A drone's fuselage needs a removable bottom, 20,000 a year, that shields the wiring outdoors and holds the downward optics. Positions are x/y in mm from a datum on the centreline, y rearward, z up from the underside of the metal plate it closes against; that plate has M2.5 threads at ±22/-119 and ±26/103, and openings that leave room 10 mm across below hub bosses with 1.85 mm pilot holes at ±46/-36 and ±46/34, z = 22. Two gimbal feet with 3.2 mm holes bear at ±46/-64, z = -9, below openings in the plate with room 12 mm across, and push or pull 33 N each; sealed modules (bezel, body) sit at z = -8.2: round 13.4, 10 at ±44.5/80; 22, 19 at ±24.5/80; 22, 16 at 0/78; oblong 24x12, 21x9 at 0/50; 15x9, 12x6 at ±32/-82; keep within x ±65 and y -136 to 119.

The cover is a shallow dish with posts, windows and screw seats, so I mould it in one piece from PA6-GF30, with 2 mm walls. It is 9 mm deep, and its sloping sides give ample draft.

Four hollow posts rise 29 mm from the floor to the hub bosses. Their screw heads sit near the top on 1.6 mm webs, so short screws do and no long shank pulls on the plastic. Four short posts meet the metal plate in the same way. Their holes are 3.1 mm for M2.5 screws, which takes up moulding scatter over the 222 mm between front and rear.

The gimbal feet get solid bosses with pilot holes 9.6 mm deep, since they see load both ways. Each optic has a recess 0.8 mm deep for its bezel. Posts run into the floor with 1 mm fillets, and the floor's inside edge has 2 mm. Eight slots of 24 x 2.2 mm let air through and water out.

The model, in build123d:

```python
"""Belly cover. x and y are the brief's; the underside of the metal plate, the brief's z = 0, lies at z = 254 here."""

import math
from build123d import *

UP, DOWN, FORE, AFT, LEFT, RIGHT = (0, 0, 1), (0, 0, -1), (0, -1, 0), (0, 1, 0), (1, 0, 0), (-1, 0, 0)
SIDES = (1, -1)
WALL = 2  # of the mouldings
COVE = WALL / 2
DRAFT = math.tan(math.radians(1))
PILOT = {2.2: 1.85, 2.9: 2.45}  # for thread-forming screws
BELLY_Z = 245
HUB_SEAM = 256
TOP_Z = 408.5
DECK_HALF = 66
TAIL_Y = 116
BELLY_SCREWS = [(s * 46, y) for s in SIDES for y in (-36, 34)]
BELLY_RIM_SCREWS = [(s * x, y) for s in SIDES for x, y in ((22, -119), (26, 103))]
RIM_HOLE_D, RIM_WELL_D, BELLY_WELL_D, WELL_WALL = 3.1, 5.3, 4.8, 1.6  # ISO 273 coarse; the heads have as much room as the shanks
TIE_Z = HUB_SEAM - WALL
HUB_BOSS_Z = 276
OPTICS = {"Stereo camera": (13.4, 13.4, 10, 10, 14), "Infrared ranger": (24, 12, 21, 9, 7), "Pilot camera": (19, 19, 16, 16, 15),
          "Work lamp": (22, 22, 19, 19, 6), "Beacon": (22, 22, 16, 16, 4), "Payload port": (15, 9, 12, 6, 7)}
SEAT = 0.8
BRACKET_FOOT = (46, -64)


def both(half):
    """A symmetric outline from its +x half."""
    return [*half, *[(-p[0], *p[1:]) for p in reversed(half)]]


def rect(a0, a1, b0, b1, r=0):
    return [(a0, b0, r), (a1, b0, r), (a1, b1, r), (a0, b1, r)]


def around(a, b, length, width, r=0):
    return rect(a - length / 2, a + length / 2, b - width / 2, b + width / 2, r)


def section(points, level, inset=0, axis="Z"):
    """An anticlockwise outline of corners (a, b, radius), set in by inset. Across Z they are x, y; across Y x, z; across X y, z."""
    lift = lambda p: {"Z": (p.X, p.Y, level), "Y": (p.X, level, p.Y), "X": (level, p.X, p.Y)}[axis]
    corners = []
    for before, here, after in zip([points[-1], *points], points, [*points[1:], points[0]]):
        come, go = (Vector(here[:2]) - Vector(before[:2])).normalized(), (Vector(after[:2]) - Vector(here[:2])).normalized()
        turn = math.atan2(come.cross(go).Z, come.dot(go))
        inward = Vector(UP).cross(come + go).normalized()
        tip = Vector(here[:2]) + inward * (inset / math.cos(turn / 2))
        if len(here) > 2 and here[2]:
            r = math.copysign(max(here[2] - math.copysign(1, turn) * inset, 0.4), turn)
            run = r * math.tan(turn / 2)
            corners.append([lift(p) for p in (tip - come * run, tip + inward * (r / math.cos(turn / 2) - r), tip + go * run)])
        else:
            corners.append([lift(tip)])
    edges = []
    for here, after in zip(corners, [*corners[1:], corners[0]]):
        if len(here) == 3:
            edges.append(Edge.make_three_point_arc(*here))
        edges.append(Edge.make_line(here[-1], after[0]))
    return Wire(edges)


def blend(sections, ruled=True):
    return Solid.make_loft(sections, ruled)


def stack(points, *levels, axis="Z"):
    """An outline drawn through (level, inset) pairs: an extrusion with its draft and chamfers."""
    return blend([section(points, level, inset, axis) for level, inset in levels])


def slab(points, start, end, axis="Z", inset=0):
    """A straight extrusion."""
    return Solid.extrude(Face(section(points, start, inset, axis)), Vector({"X": LEFT, "Y": AFT, "Z": UP}[axis]) * (end - start))


def spun(profile, at=(0, 0, 0), way=UP):
    """A profile of (radius, height) revolved about an axis; a third number rounds that corner."""
    with BuildPart() as body:
        with BuildSketch(Plane.XZ) as sketch:
            Polygon(*[corner[:2] for corner in profile], align=None)
            for r, h, radius in (corner for corner in profile if len(corner) > 2):
                fillet(sketch.vertices().sort_by_distance((r, h, 0))[0], radius)
        revolve(axis=Axis.Z)
    return Plane(at, z_dir=way) * body.part.solid()


def peg(at, way, d, length, draft=0):
    """A boss or a hole, d across at its start, that narrows along its way by the draft in degrees."""
    return spun([(0, 0), (d / 2, 0), (d / 2 - length * math.tan(math.radians(draft)), length), (0, length)], at, way)


def coved_boss(tip, way, d, length, radius):
    """A boss that widens by a degree from its tip, and runs into the wall that carries it with a fillet."""
    root = d / 2 + length * DRAFT
    return spun([(0, 0), (d / 2, 0), (root, length, radius), (root + radius + 0.1, length), (root + radius + 0.1, length + 0.5), (0, length + 0.5)], tip, way)


def coved(room, way, radius=COVE):
    """Rounds the rim of a pocket's floor, which is its farthest face along the way."""
    return room.fillet(radius, room.faces().sort_by(Axis((0, 0, 0), way))[-1].edges())


def stadium(length, width, start, end, draft=0):
    """A disc or a slot shape along z that narrows from start to end."""
    if length == width:
        return peg((0, 0, start), UP if end > start else DOWN, width, abs(end - start), draft)
    return stack(around(0, 0, length, width, width / 2 - 0.2), (start, 0), (end, abs(end - start) * math.tan(math.radians(draft))))


def cut(*solids):
    add(list(solids), mode=Mode.SUBTRACT)


def facing(at, way, across=None):
    return Plane(at, x_dir=across, z_dir=way).location


WINDOWS = {
    "nose": [*[("Stereo camera", facing((s * 49.5, -132 + SEAT, 381), FORE, LEFT)) for s in SIDES], ("Pilot camera", facing((-8, -139.4, 379), FORE, LEFT)),
             ("Infrared ranger", facing((18, -141.5 + SEAT, 379), FORE, UP))],
    "tray": [*[(piece, facing((s * (DECK_HALF - 1), y, 391), (s, 0, 0), (0, -s, 0))) for s in SIDES for piece, y in (("Stereo camera", -66), ("Infrared ranger", -7), ("Stereo camera", 53))],
             *[("Stereo camera", facing((s * 51, 114 - SEAT, 391), AFT, LEFT)) for s in SIDES], ("Infrared ranger", facing((0, TAIL_Y - 1, 391), AFT, LEFT))],
    "top": [(piece, Pos(x, y, TOP_Z - SEAT)) for piece, x, y in (("Stereo camera", 48, 93), ("Stereo camera", -48, 93), ("Work lamp", 26, 93), ("Work lamp", -26, 93),
                                                                  ("Infrared ranger", 0, 93), ("Beacon", 0, 12))],
    "belly": [(piece, facing((x, y, BELLY_Z + SEAT), DOWN, RIGHT)) for piece, x, y in (("Stereo camera", 44.5, 80), ("Stereo camera", -44.5, 80), ("Work lamp", 24.5, 80), ("Work lamp", -24.5, 80),
                                                                                      ("Infrared ranger", 0, 50), ("Beacon", 0, 78), ("Payload port", 32, -82), ("Payload port", -32, -82))],
}


def key_flat(piece, play=0):
    """The flat that clocks the pilot camera."""
    return [stack(rect(-9, 9, -12, -7 - play), (1, 0.08 * bool(play)), (-16, -0.08 * bool(play)))] * (piece == "Pilot camera")


def seats(shell):
    """The recess and the opening that each optic of a shell takes."""
    rooms = []
    for piece, place in WINDOWS[shell]:
        bezel_l, bezel_w, body_l, body_w, depth = OPTICS[piece]
        opening = stadium(body_l + 0.25, body_w + 0.25, 0.1, -min(depth, 9), 0.6)
        for flat in key_flat(piece, 0.1):
            opening -= flat
        rooms += [place * stadium(bezel_l + 0.2, bezel_w + 0.2, 0, 3, -1), place * opening]
    return rooms


DISH = both([(29, -134, 12), (62, -99, 12), (62, 97, 12), (37, 117, 12)])


def belly_room(wall=WALL):
    return stack(DISH, (BELLY_Z + wall, 9 + 0.4 * wall), (TIE_Z - 1 + 0.4 * wall, 0.8 + wall), (TIE_Z + 0.5, 0.75 + wall))


def rim_wells(grow=0):
    return [peg((x, y, TIE_Z - WELL_WALL + grow), DOWN, RIM_WELL_D + 2 * grow, TIE_Z - BELLY_Z - 1, -1) for x, y in BELLY_RIM_SCREWS]


def belly_wells(grow=0):
    return [peg((x, y, HUB_BOSS_Z - WELL_WALL + grow), DOWN, BELLY_WELL_D + 2 * grow, HUB_BOSS_Z - BELLY_Z - 1, -1) for x, y in BELLY_SCREWS]


feet = [(s * BRACKET_FOOT[0], BRACKET_FOOT[1], BELLY_Z) for s in SIDES]
with BuildPart() as belly:
    add(stack(DISH, (BELLY_Z, 9), (TIE_Z - 1, 0.8), (TIE_Z, 0.75)))
    cut(coved(belly_room(), DOWN, WALL))
    for screws, z, d in ((BELLY_SCREWS, HUB_BOSS_Z, BELLY_WELL_D), (BELLY_RIM_SCREWS, TIE_Z, RIM_WELL_D)):
        add([coved_boss((x, y, z), DOWN, d + 2 * WELL_WALL, z - BELLY_Z - WALL, COVE) for x, y in screws])
    cut(*belly_wells(), *rim_wells())
    cut(*[peg((x, y, HUB_BOSS_Z + 1), DOWN, 2.4, 4) for x, y in BELLY_SCREWS], *[peg((x, y, TIE_Z + 1), DOWN, RIM_HOLE_D, 4) for x, y in BELLY_RIM_SCREWS])
    add([coved_boss(Vector(foot) + (0, 0, 11), DOWN, 6.1, 11 - WALL, COVE) for foot in feet])
    cut(*[peg(foot, UP, PILOT[2.9], 9.6, 0.55) for foot in feet], *seats("belly"))
    cut(*[slab(around(s * 28, y, 24, 2.2, 0.8), BELLY_Z - 1, BELLY_Z + 3) for s in SIDES for y in (44, 48, 52, 56)])  # vents

result = belly.part
```
